- Top of a crop spraying drone's 6 kg battery; the battery hangs from it in the frame.
- Datum: battery's centre at the shell's top edge; x forward, y sideways, z up.
- Shell: 92 x 250 mm, M4 threads at (±40, ±119). A groove for a rail, 24 mm wide and 6 mm deep, runs up the middle of each narrow side to the top edge.
- Frame beams: tops from y ±137 to ±165, at z 1.5 over x 0, falling 9° forward. Latches at (61, ±151) reach 21 mm back and hold it down.
- Circuit board, 64 x 142 mm, top face at z 15.1, screws at (±26, ±64) and (−26, 30).
- Handle: M5 at (0, ±65). Button: 12 mm at (22, 0).
- Plug: two 10 mm posts through the lid at (−22, ±7.5) and a thin lead at (−33, 0); screws at (−26, ±20).
- Load: 190 N at full thrust with the tank empty. Must not feed a fire.
- 20,000 a year.

The lid is cover, board carrier and hanger at once, so it is moulded in one piece, in flame-rated PC-ABS.

A hood 37.5 mm high, with 2.2 mm walls and a 3 mm top, stands on a 3 mm flange that screws to the shell. Inside, five bosses carry the board. The top has the openings for button, plug and handle screws.

The hood alone doesn't close the shell's two grooves: its inner wall stands 3.3 mm outside their floor, and a slot of 24 x 3.3 mm at each end would let spray in to the live board. So a second wall inside the hood, 1.4 mm thick at its foot, goes round each groove, 1 mm back from the groove's faces, and stands on the shell's 2.8 mm edge. It runs up to the hood's top, as a mere ledge over the groove would lock the mould's core in. Spray that rises in a groove ends in the pocket between the two walls and drains back.

An ear 4 mm thick, 69 mm long at the lid and 80 mm on the beam, reaches 24 mm onto each beam. It leaves the lid level and then twists to the beam's 9° slope, so it lies flat there. Each ear carries 95 N about 24 mm from its root: 2,280 N mm on 69 x 4² / 6 = 184 mm³ is 12 MPa. Four ribs tie each ear to the hood, filleted at their roots, for the jolts of a battery dropped in. The ear's front end runs 9 mm under the latch.

The model, in CadQuery:

```python
"""Battery lid. A hood on a flange; its two ribbed ears lie on the side beams, ahead of the pack's centre and behind it.
Here z counts from the ground: the shell's top edge, the brief's z 0, is at 460.5."""

from math import acos, cos, radians, sin, tan
import cadquery as cq

HERE = cq.Location()
SIDE_VIEW = cq.Location(cq.Plane.named("XZ"))  # sketch x, z; height toward -y
CLEAR = {3: 3.4, 4: 4.5, 5: 5.5, 6: 6.6, 8: 9}
DRAFT = 1
INSIDE_R = 1.1
SUNK = 0.03
SHELL = 2.2
BOARD = 1.6
BOSS_D = 6.4
PILOT_D = 2.3
FRAME_Z, FRAME_DIP = 396, 9
BEAM_H = 76
BEAM_W = 28
BEAM_Y = 151
BEAM_TOP, BEAM_IN, BEAM_OUT = BEAM_H / 2, BEAM_Y - BEAM_W / 2, BEAM_Y + BEAM_W / 2
BATTERY = (-174, 0, 0)
PACK_L = 92
PACK_W = 250
PACK_SEAM = 460.5
PACK_TOP = 498
PACK_PORTS = (40, 119)
GROOVE, GROOVE_DEPTH = 24, 6
GROOVE_WALL = 1.4
PACK_EAR_X = (-30, 50)
PACK_EAR_T = 4
GUSSETS, GUSSET_TOP = (-18, -6, 6, 18), 486
GUSSET_T, HOOD_DRAFT = 2.4, 2
HANDLE_SPAN = 130
BMS_SCREWS = [(26, 64), (-26, 64), (-26, 30), (-26, -64), (26, -64)]
BMS_Z = 474
PLUG_SCREWS = [(-26, 20), (-26, -20)]
BUTTON = (22, 0)
HANDLE_FEET = [(0, HANDLE_SPAN / 2), (0, -HANDLE_SPAN / 2)]


def both(half):
    """A closed outline from its half on the +y side."""
    return [*half, *((x, -y, *r) for x, y, *r in reversed(half))]


def four(x, y):
    return [(x, y), (-x, y), (-x, -y), (x, -y)]


def box(x0, x1, y0, y1):
    return [(x0, y0), (x1, y0), (x1, y1), (x0, y1)]


def trace(corners):
    """Lines through corners (x, y, radius), with an arc at each corner that has a radius."""
    spots, runs = [cq.Vector(c[0], c[1], 0) for c in corners], []
    for k, (p, corner) in enumerate(zip(spots, corners)):
        r = corner[2] if len(corner) > 2 else 0
        if r:
            a = (spots[k - 1] - p).normalized()
            b = (spots[(k + 1) % len(spots)] - p).normalized()
            half = acos(a.dot(b)) / 2
            runs.append([p + a * (r / tan(half)), p + (a + b).normalized() * (r / sin(half) - r), p + b * (r / tan(half))])
        else:
            runs.append([p])
    edges = []
    for run, following in zip(runs, runs[1:] + runs[:1]):
        if len(run) == 3:
            edges.append(cq.Edge.makeThreePointArc(*run))
        if (run[-1] - following[0]).Length > 1e-6:
            edges.append(cq.Edge.makeLine(run[-1], following[0]))
    return cq.Wire.assembleEdges(edges)


def inset(corners, by):
    """The outline with its edges moved inward."""
    spots = [cq.Vector(c[0], c[1], 0) for c in corners]
    pairs = list(zip(spots, spots[1:] + spots[:1]))
    hand = 1 if sum(a.cross(b).z for a, b in pairs) > 0 else -1
    inward = [cq.Vector(a.y - b.y, b.x - a.x, 0).normalized() * hand for a, b in pairs]
    moved = []
    for k, (x, y, *r) in enumerate(corners):
        a, b = inward[k - 1], inward[k]
        turn = a.cross(b).z
        radius = max(r[0] - by * (1 if turn * hand > 0 else -1), 0.3) if r and r[0] else 0
        moved.append((x + by * (b.y - a.y) / turn, y + by * (a.x - b.x) / turn, radius))
    return moved


def stack(levels, at=HERE):
    """A loft through (height, outline) sections."""
    wires = [trace(outline).moved(at * cq.Location((0, 0, z))) for z, outline in levels]
    return cq.Workplane(obj=cq.Solid.makeLoft(wires, True))


def pad(outline, z0, z1, draft):
    """An extrusion that narrows from z0 toward z1 by its draft."""
    return stack([(z0, outline), (z1, inset(outline, (z1 - z0) * tan(radians(draft))))])


def posts(spots, d, z0, z1):
    """Round cored holes, d across."""
    return cq.Workplane("XY", origin=(0, 0, z0)).pushPoints(spots).circle(d / 2).extrude(z1 - z0)


def ear_sections(low, high):
    """Level at the lid and sloped on the beam; low and high count from the ear's underside."""
    beam = lambda x: FRAME_Z + BEAM_TOP / cos(radians(FRAME_DIP)) - (BATTERY[0] + x) * tan(radians(FRAME_DIP))
    rear, ribbed = PACK_EAR_X[0], GUSSETS[-1] + 6
    outline = lambda front: [(rear, low), (ribbed, low), (front, low), (front, high), (ribbed, high), (rear, high)]
    level = [(x, PACK_SEAM + z) for x, z in outline(PACK_PORTS[0] - 1)]
    sloped = [(x, beam(x) + z) for x, z in outline(PACK_EAR_X[1])]
    return [(PACK_W / 2 - 1.5, level), (PACK_W / 2 + 2.5, level), (BEAM_IN - 1, sloped), (BEAM_OUT - 4, sloped)]


def gusset_half(z):
    return GUSSET_T / 2 - (z - PACK_SEAM) * tan(radians(DRAFT))


def gusset_root(at, z, wall):
    """The section of the fillets at both sides of a gusset, sunk a hair into it and the wall; wall gives the wall's face at each x."""
    half, reach = gusset_half(z) - SUNK, INSIDE_R + 0.4
    side = [(half + reach, -1, 0), (half + reach, 0, 0), (half, 0, INSIDE_R), (half, reach, 0)]
    return [(at + x, wall(at + x) + up - SUNK, r) for x, up, r in [*side, *((-x, up, r) for x, up, r in reversed(side))]]


def gusset(at, y):
    """A rib from the hood's wall at y out over the right ear, filleted into both."""
    def wedge(wider):
        sections = [(z, gusset_half(z) + wider, tip) for z, tip in ((PACK_SEAM, BEAM_OUT - 5), (GUSSET_TOP, y))]
        return stack([(z, box(at - half, at + half, 2 - y, -tip)) for z, half, tip in sections])

    def on_ear(section):
        (x0, z0), (x1, z1) = section[-2:]
        top = lambda x: z0 + (z1 - z0) * (x - x0) / (x1 - x0)
        return gusset_root(at, top(at) + INSIDE_R, top)

    def on_hood(z):
        wall = y - (z - PACK_SEAM) * tan(radians(HOOD_DRAFT))
        return [(x, -out, r) for x, out, r in gusset_root(at, z, lambda _: wall)]

    hood_root = stack([(z, on_hood(z)) for z in (PACK_SEAM + 3, GUSSET_TOP + 1)])
    ear_root = stack([(out, on_ear(section)) for out, section in ear_sections(0, PACK_EAR_T)], SIDE_VIEW)
    return wedge(0).add(hood_root.intersect(wedge(3))).add(ear_root.intersect(wedge(3))).combine()


def groove_wall():
    """Stands on the shell's edge round a rail's groove and runs up to the hood's top, so that the mould's core can leave."""
    x, y, end = GROOVE / 2 + 1, PACK_W / 2 - GROOVE_DEPTH - 1, PACK_W / 2
    t, r = GROOVE_WALL, INSIDE_R
    outline = [(x, end), (x, y, r), (-x, y, r), (-x, end), (-x - t, end), (-x - t, y - t, r + t), (x + t, y - t, r + t), (x + t, end)]
    return pad(outline, PACK_SEAM - 1, PACK_TOP, -0.6)


x, y, under = PACK_L / 2 - 0.2, PACK_W / 2 - 0.5, PACK_TOP - 3
hood = both([(-x, y - 21, 8), (21 - x, y, 8), (x - 21, y, 8), (x, y - 21, 8)])


def hood_on(plate, thickness):
    seat = PACK_SEAM + thickness
    foot = cq.selectors.BoxSelector((-PACK_L / 2, -PACK_W / 2, seat - 0.1), (PACK_L / 2, PACK_W / 2, seat + 0.1))
    return (
        cq.Workplane("XY", origin=(0, 0, PACK_SEAM))
        .rect(2 * PACK_L, 2 * PACK_W)
        .extrude(thickness)
        .union(pad(hood, PACK_SEAM, PACK_TOP, HOOD_DRAFT).edges(">Z").fillet(5))
        .edges(foot)
        .fillet(INSIDE_R)
        .intersect(plate)
    )


seam = cq.Workplane("XY", origin=(0, 0, PACK_SEAM))
tall = PACK_TOP + 1 - PACK_SEAM
flange = hood_on(seam.rect(PACK_L, PACK_W).extrude(tall).edges("|Z").fillet(6), 3)
ear_roots = hood_on(seam.rect(2 * GUSSETS[-1], PACK_W + 2).extrude(tall), PACK_EAR_T)

ears = gusset(GUSSETS[0], y)
for at in GUSSETS[1:]:
    ears = ears.union(gusset(at, y))
ears = (
    ears.cut(stack(ear_sections(-12, PACK_EAR_T / 2), SIDE_VIEW))
    .union(stack(ear_sections(0, PACK_EAR_T), SIDE_VIEW))
    .mirror("XZ", union=True)
)
lid = ears.add(flange).add(ear_roots).combine()

room = pad(inset(hood, SHELL), PACK_SEAM, under, HOOD_DRAFT).edges(">Z").fillet(2.4)
room = room.cut(groove_wall()).cut(groove_wall().rotate((0, 0, 0), (0, 0, 1), 180))
lid = lid.cut(room)  # the walls round the grooves stay

for spots, end in ((BMS_SCREWS, BMS_Z + BOARD), (PLUG_SCREWS, under - 5)):
    r, height = (BOSS_D - 0.6) / 2, under + 1 - end
    boss = cq.Solid.makeCone(r, r + height * tan(radians(0.6)), height)
    lid = lid.union(cq.Workplane("XY", origin=(0, 0, end)).pushPoints(spots).eachpoint(lambda loc: boss.moved(loc)))

plug_way = (
    cq.Workplane("XY", origin=(0, 0, under))
    .center((-36 - 15.5) / 2, 0)
    .rect(36 - 15.5, 28)
    .extrude(PACK_TOP - under)
    .edges("|Z")
    .fillet(3)
)
lid = (
    lid.cut(posts(BMS_SCREWS, PILOT_D, BMS_Z + BOARD, under - 4))
    .cut(posts(PLUG_SCREWS, PILOT_D, under - 5, PACK_TOP))
    .cut(posts(four(*PACK_PORTS), CLEAR[4], PACK_SEAM, PACK_SEAM + 3))
    .cut(posts(HANDLE_FEET, CLEAR[5], under, PACK_TOP))
    .cut(posts([BUTTON], 12.4, under, PACK_TOP))
    .cut(plug_way)
)

result = lid
```
